A 41 kg electric motor with a 3 kg pump on its end face stands on the 8 mm steel floor of a crane's engine housing, and this part carries one side of it. From the midpoint between that side's two M12 bolts, the bolts lie 70 mm either way along the motor; the feet there are 12 mm thick, 68 mm wide and 184 mm long. Bolts must go in from above, since hoses run under the floor, and must hold through engine vibration. The part needs 400 pieces a year.

The load is small, so the part is really a thread carrier. An M12 bolt in the 8 mm floor alone would have only two thirds of its diameter in thread, and a nut below can't be reached. I use a bar of S355, 15 mm thick, welded to the floor. An M12 × 25 bolt passes the 12 mm foot and leaves 13 mm in the bar, just over one diameter, and stops 2 mm short of the floor. Medium threadlocker keeps the engine's vibration from working it loose.

The bar is 180 mm long, which leaves 20 mm of steel beyond each bolt centre. Its 32 mm width gives 10 mm either side of the thread. One piece for both bolts keeps their 140 mm spacing true whatever the welder does. It is laser-cut with 5 mm corners, and the two holes are then tapped.

CAD program (CadQuery, mm):

```python
"""Motor pad. It lies on the floor at z = 0, with y along the motor; the midpoint between the bolts is at y = -170."""

import cadquery as cq

MOTOR_ROWS = (-240, -100)
MOTOR_PAD = (32, 15)

length = MOTOR_ROWS[1] - MOTOR_ROWS[0] + 40
middle = (MOTOR_ROWS[0] + MOTOR_ROWS[1]) / 2

result = (
    cq.Workplane("XY")
    .center(0, middle)
    .rect(MOTOR_PAD[0], length)
    .extrude(MOTOR_PAD[1])
    .edges("|Z")
    .fillet(5)
    # Round holes
    .cut(
        cq.Workplane("XY")
        .pushPoints([(0, y) for y in MOTOR_ROWS])
        .circle(12 / 2)
        .extrude(MOTOR_PAD[1])
    )
)
```
